- Job: both end faces and the belly of a rover's middle box. Side walls and lid are separate.
- Datum: middle of the axle; x across, y along, z up. Outside faces at y ±148, top z 217.7, width 420. From z 54 the belly slopes inward at 50° to the horizontal.
- Belly no lower than z −70. Motors of 60 mm diameter lie along the axle.
- On each face: hinge lugs with M8 at x ±72.3, z 106 and 134, and 5 mm dowels at z 120 and 148; M16 cable glands at x ±18, z 80; M6 stop pads at x ±51.5, z 136, and 24.5 mm down the slope.
- Behind each face: a 6.35 mm doubler, x ±95, z 57 to 160. It backs the lugs, and has the threads for the glands and the upper pads.
- Side frames: M4 threads at x ±203.3, z 70, 128, 203; in the floor at y 0, ±36. Brackets cover the upper two.
- Lid rails: eight M3, 48 apart, z 208.
- Deck pillars: M5 at (±104, ±40).
- Each pad pushes with 1.5 kN. Outdoors; 25 a year.

One sheet can make both faces and the belly, so no seam runs across the underside. I take 5052-H32, laser cut, with four bends at an inner radius equal to the thickness.

The M4 countersinks set that thickness. They are 2.23 mm deep, and a 3.04 mm sheet leaves 0.8 mm under them. Where a bracket covers the screw, the hole is a plain 5 mm.

The floor lies 54 mm under the axle, which clears the motors by 21 mm inside and stays well above the limit.

Gland, pad and lug screw holes in the faces are cut flat, with play. The faces' dowel, seam and rail holes are drilled after bending, measured from the floor, so errors of the bends don't reach them. The slope pads get clinch nuts; whether the slope bears 1.5 kN is to be tested.

The sheet's outer edges are broken by 0.25 mm on the flat blank. Powder coating keeps the weather off. The dowel and clinch nut holes are plugged for it: 0.06 mm of powder a side would shrink the 5.1 mm dowel holes to 4.98 mm, too tight for the dowels.

CAD program (build123d, mm):

```python
"""Middle hull."""

import math
from build123d import *

PITCH_RANGE = ROLL_RANGE = 30
BOX_W, BOX_L, BOX_TOP, KNEE_Z = 420, 296, 222, 54
FLOOR_Z, BELLY_ANGLE = -54, 50  # belly
SHEET, SKIN, FRAME_T = 3.04, 1.9, 9.53  # hull, side plate, and the frame behind the side plate
BEND_R = SHEET  # rounds the boxes' edges
EDGE_BREAK = 0.25  # on the cut edges of sheet that a hand meets
LID_T = 2.28
GASKET_GAP = 2
LID_Z = BOX_TOP - LID_T
WALL_TOP = LID_Z - GASKET_GAP
FLOOR_Y = BOX_L / 2 - (KNEE_Z - FLOOR_Z) / math.tan(math.radians(BELLY_ANGLE))
FRAME_X = BOX_W / 2 - SKIN - FRAME_T
SEAM_X = FRAME_X + FRAME_T / 2  # line of the screws in the side frames' edges
FACE_SCREW_Z = (203, 128, 70)
FLOOR_SCREW_Y = (-36, 0, 36)
ROW_Z, ROW_PITCH, ROW_COUNT = 208, 48, 8
ROW_X = [(k - (ROW_COUNT - 1) / 2) * ROW_PITCH for k in range(ROW_COUNT)]
SONAR_Z = 191
SONAR_SLOT = (43, 17)
RANGER_Z, RANGER_PITCH, RANGER_WINDOW = 165, 24, 10
END_SENSOR_X = 91
START_AT, KEY_AT, STOP_AT, METER_AT = (130, 174), (171, 174), (94, 117), (150, 108)
BUTTON_THREAD = 16
METER_THREAD = 58
MUSHROOM_AT, AERIAL_AT = (0, 150), (140, 110)  # on the tail
WELL_D = 66
WELL_WALL = 2
WELL_PCD = 85
CLEAR = {3: 3.4, 4: 4.5, 5: 5.5, 6: 6.6, 8: 9}
CLINCH = {4: (5.4, 7.9, 2), 5: (6.4, 8.7, 2), 6: (8.7, 11, 4)}
SINK = 2.24  # ISO 10642 head, in diameters
SEAM_HOLE = 5  # gives float to the hull's screws that are not countersunk in it
DOWEL_HOLE = 5.1
JOINT_Z = 105
PITCH_Z, LUG_REACH = 80, 18  # height of the hinge's pitch axis, and its distance from the face
PLATE = 6.35
ROLL_D = 56
ROLL_PCD = 88
BEAM_W = 392
BEAM_BEND_R = 10
BEAM_FLAT_X = BEAM_W / 2 - PLATE - BEAM_BEND_R
BEAM_HUB, BEAM_END = (64, 45), (-20, -85)  # corner of its middle part; top and bottom at the cheeks
ROLL_STOP_D = 24
ROLL_STOP_ALONG = 0.6
BLOCK_T = 19.05
EAR_X = 61
PIN_FLOAT = 0.3
BALL_W = 12
BALL_RING_W = 9
LUG_X = EAR_X + PIN_FLOAT + (BALL_W - BALL_RING_W) / 2
LUG_SCREW_Z = (26, 54)
LUG_DOWEL_Z = (40, 68)
PAD_LEVER = 56
GLAND_X = 18
GLAND_THREAD = 16
PILLARS = [(x, y) for x in (-104, 104) for y in (-40, 40)]


def sin(angle):
    return math.sin(math.radians(angle))


def cos(angle):
    return math.cos(math.radians(angle))


def ring(pcd, count=4, start=45):
    """Points on a bolt circle."""
    return [(pcd / 2 * cos(start + 360 * k / count), pcd / 2 * sin(start + 360 * k / count)) for k in range(count)]


def frame(origin, x_dir, z_dir):
    return Plane(origin, x_dir, z_dir).location


def rounded(corners):
    """A face from corners (x, y) or (x, y, radius)."""
    with BuildSketch() as outline:
        Polygon(*[c[:2] for c in corners], align=None)
        for x, y, radius in (c for c in corners if len(c) == 3):
            fillet(outline.vertices().sort_by_distance((x, y, 0))[0], radius)
    face = outline.face()
    return face if face.normal_at().Z > 0 else -face


def mirrored(half):
    """Corners of an outline's other half."""
    return [(-x, *rest) for x, *rest in half[::-1]]


def crossing(first, second):
    """Where two lines meet; each is the angle of its normal and its distance from the origin."""
    (a, p), (b, q) = first, second
    return (p * sin(b) - q * sin(a)) / sin(b - a), (q * cos(a) - p * cos(b)) / sin(b - a)


def sensor_openings(places):
    """A slot for the sonar's cans and two windows for the infrared ranger, at each place along a wall."""
    with BuildSketch() as openings:
        with Locations(*[(u, SONAR_Z) for u in places]):
            SlotOverall(*SONAR_SLOT)
        with Locations(*[(u + s * RANGER_PITCH / 2, RANGER_Z) for u in places for s in (-1, 1)]):
            RectangleRounded(RANGER_WINDOW, RANGER_WINDOW, 1)
    return openings.sketch


HALF_TURN = Rot(0, 0, 180)
NOSE = frame((0, -BOX_L / 2, 0), (1, 0, 0), (0, -1, 0))
BACK = HALF_TURN * NOSE
SLOPE = frame((0, -BOX_L / 2, KNEE_Z), (1, 0, 0), (0, -sin(BELLY_ANGLE), -cos(BELLY_ANGLE)))  # from the knee
FLOOR = frame((0, 0, FLOOR_Z), (1, 0, 0), (0, 0, -1))


def slope_line(inset):
    return BELLY_ANGLE - 90, FLOOR_Y * sin(BELLY_ANGLE) - FLOOR_Z * cos(BELLY_ANGLE) - inset


def side_view(inset, slope_inset, radius):
    """A box seen from its side: faces and floor lie by one inset inside the hull's skin, the slopes by the other."""
    slope = slope_line(slope_inset)
    half = [(BOX_L / 2 - inset, WALL_TOP), (*crossing((0, BOX_L / 2 - inset), slope), radius), (*crossing((90, FLOOR_Z + inset), slope), radius)]
    return rounded(half + mirrored(half))


def roll_stops():
    """Where the yoke beam's top edge meets a stop at the end of the roll, on the end box's inner face."""
    start, end = Vector(BEAM_HUB), Vector(BEAM_FLAT_X, BEAM_END[0])
    along = (end - start).normalized()
    centre = (start + (end - start) * ROLL_STOP_ALONG + Vector(-along.Y, along.X) * ROLL_STOP_D / 2).rotate(Axis.Z, ROLL_RANGE)
    return [(s * centre.X, JOINT_Z + centre.Y) for s in (-1, 1)]


EAR_MIDDLE, LUG_MIDDLE = EAR_X - BLOCK_T / 2, LUG_X + BLOCK_T / 2
LUG_SCREWS, LUG_DOWELS = ([(s * LUG_MIDDLE, z) for s in (-1, 1) for z in heights] for heights in (LUG_SCREW_Z, LUG_DOWEL_Z))
GLANDS = [(s * GLAND_X, 0) for s in (-1, 1)]
WALL_PADS = [(s * EAR_MIDDLE, PAD_LEVER) for s in (-1, 1)]
SLOPE_PADS = [(s * EAR_MIDDLE, LUG_REACH * cos(BELLY_ANGLE) + (PITCH_Z - KNEE_Z) * sin(BELLY_ANGLE) - PAD_LEVER) for s in (-1, 1)]
WELL_SCREWS = [(MUSHROOM_AT[0] + x, MUSHROOM_AT[1] + z) for x, z in ring(WELL_PCD)]
FLOOR_SCREWS = [(s * SEAM_X, y) for s in (-1, 1) for y in FLOOR_SCREW_Y]
HULL_FACES = {"front": ("nose", "roll"), "middle": ("hinge", "hinge"), "rear": ("tail", "roll")}


def face_holes(kind):
    """Round holes (x, z, diameter) that are cut in an upright face of a hull."""
    holes = lambda points, d, height=0: [(x, height + z, d) for x, z in points]
    return {
        "nose": holes((START_AT, KEY_AT, STOP_AT), BUTTON_THREAD + 0.3) + holes([METER_AT], METER_THREAD + 0.4),
        "tail": holes([MUSHROOM_AT], WELL_D + 2 * WELL_WALL + 0.6) + holes(WELL_SCREWS, CLINCH[4][0]) + holes([AERIAL_AT], BUTTON_THREAD + 0.3),
        "roll": holes([(0, 0)], ROLL_D + 0.3, JOINT_Z) + holes(ring(ROLL_PCD), CLEAR[8], JOINT_Z) + holes(roll_stops(), CLEAR[8]),
        "hinge": holes(GLANDS, GLAND_THREAD + 0.6, PITCH_Z) + holes(LUG_SCREWS, CLEAR[8], PITCH_Z) + holes(WALL_PADS, CLEAR[6], PITCH_Z),
    }[kind]


def seam_screws(kind):
    """The screws from a face into both side frames: those sunk in the hull, and those through the leg of a hook or bracket."""
    sunk = FACE_SCREW_Z if kind in ("nose", "tail") else FACE_SCREW_Z[2:]
    return [[(s * SEAM_X, z) for s in (-1, 1) for z in FACE_SCREW_Z if (z in sunk) == wanted] for wanted in (True, False)]


def drilled_holes(box):
    """Holes (place, diameter, countersink) that a hull gets after bending, measured from its floor like those of the side frames."""
    holes = []
    for turn, kind in zip((Location(), HALF_TURN), HULL_FACES[box]):
        face, (sunk, legs) = turn * NOSE, seam_screws(kind)
        holes += [(face * Pos(spot), CLEAR[4], SINK * 4) for spot in sunk] + [(face * Pos(spot), SEAM_HOLE, 0) for spot in legs]
        holes += [(face * Pos(x, ROW_Z), CLEAR[3], SINK * 3) for x in ROW_X]
        if kind == "hinge":
            holes += [(face * Pos(x, PITCH_Z + z), DOWEL_HOLE, 0) for x, z in LUG_DOWELS] + [(turn * SLOPE * Pos(spot), CLINCH[6][0], 0) for spot in SLOPE_PADS]
    return holes


box = "middle"

with BuildPart() as part:
    with BuildSketch(Plane.YZ):
        add(side_view(0, 0, BEND_R + SHEET))
        add(side_view(SHEET, SHEET, BEND_R), mode=Mode.SUBTRACT)
    extrude(amount=BOX_W / 2, both=True)
    # Too large to tumble: its edges are broken by hand on the flat blank, which has no step of its own
    chamfer((part.faces().filter_by(Axis.X) + part.faces().group_by(Axis.Z)[-1]).edges(), EDGE_BREAK)
    for face, kind in zip((NOSE, BACK), HULL_FACES[box]):
        with BuildSketch(Plane(face)):
            for x, z, d in face_holes(kind):
                with Locations((x, z)):
                    Circle(d / 2)
            if kind in ("nose", "tail"):
                add(sensor_openings((-END_SENSOR_X, END_SENSOR_X)))
        extrude(amount=-SHEET, mode=Mode.SUBTRACT)
    if box != "middle":
        openings = [wire for wire in part.faces().sort_by(Axis.Y)[0].inner_wires() if len(wire.edges()) > 1]  # the sensors'; round holes lie under bezels
        chamfer([edge for wire in openings for edge in wire.edges()], EDGE_BREAK)
    for sizes in sorted({hole[1:] for hole in drilled_holes(box)}):
        with Locations(*[hole[0] for hole in drilled_holes(box) if hole[1:] == sizes]):
            diameter, sink = sizes
            if sink:
                CounterSinkHole(diameter / 2, sink / 2, SHEET + 1, 90)
            else:
                Hole(diameter / 2, SHEET + 1)
    for spots, diameter in ((PILLARS, CLEAR[5]), (FLOOR_SCREWS, SEAM_HOLE)):
        with Locations(*[FLOOR * Pos(spot) for spot in spots]):
            Hole(diameter / 2, SHEET + 1)

result = part.part
```
